A side cover of 4.76 sheet guards each track of our sludge robot, and a mechanic must be able to take it off from outside. Its inner face stands 49.7 mm from the track's outer frame plate, which is 9.53 thick and has M10 threads. In line with each thread the cover has a 23 mm hole. Design what goes between cover and plate at each of these four points. The screw is an M10 × 16 cap screw with a 16 mm head, and it mustn't stick out where coils and manhole rims would catch it. The cover is knocked inward in use; its lifting loads go another way. The nearest bolt's washer has its edge 23 mm from the thread's axis. Sludge and wash water will get in. 96 a year.

The screw has to sit deep, and the cover needs a prop against knocks. One turned cup does both: it is welded behind the cover's hole, its closed end stands on the frame plate, and the screw goes down inside it.

It is 304 bar, 32 mm outside and 49.7 long, which fills the gap. The 23 mm bore continues the cover's hole, so head and key pass with 3.5 mm all round. Its wall is 4.5 mm, thick enough to weld to the 4.76 sheet. The outside leaves 7 mm to the nearest washer.

The floor is 6.5 mm thick with an 11 mm hole. A 16 mm screw then has 9.5 mm left for the thread, which is the full thickness of the plate without coming out behind. The head ends up about 38 mm below the cover's outer face, where nothing can catch it.

The part in build123d (millimetres):

```python
"""Cover cup. Welded behind each hole of a side cover, it stands on the outer plate, and takes the cover's screw."""

from build123d import *

T5 = 4.76
T10 = 9.53
CLEAR = {6: 6.6, 8: 9, 10: 11, 12: 13.5}
TRACK_X = 152
FRAME_HALF = 44
FRAME_FACE = FRAME_HALF + T10
COVER_HOLE = 23
COVER_CUP_D = 32
COVER_CUP_FLOOR = 6.5
SIDE_X = 260


def outline(*corners):
    """A face through corners (x, y), or (x, y, radius) where they are rounded."""
    with BuildSketch() as face:
        Polygon(*[c[:2] for c in corners], align=None)
        for x, y, radius in (c for c in corners if len(c) > 2):
            fillet(face.vertices().sort_by_distance((x, y, 0))[0], radius)
    return face.sketch


def half_section(*corners):
    """What a turned piece is revolved from: corners (diameter, z), or (diameter, z, chamfer)."""
    points = [Vector(c[0] / 2, c[1]) for c in corners]
    rim = []
    for k, (corner, p) in enumerate(zip(corners, points)):
        sides = points[k - 1], points[(k + 1) % len(points)]
        rim += [p + (q - p).normalized() * corner[2] for q in sides] if len(corner) > 2 else [p]
    return Plane.XZ * outline(*[(p.X, p.Y) for p in rim])


hole = CLEAR[10]

length = SIDE_X - T5 - TRACK_X - FRAME_FACE
with BuildPart() as part:
    revolve(half_section((hole, 0), (COVER_CUP_D, 0, 0.5), (COVER_CUP_D, length), (COVER_HOLE, length), (COVER_HOLE, COVER_CUP_FLOOR), (hole, COVER_CUP_FLOOR)), Axis.Z)

result = part.part
```
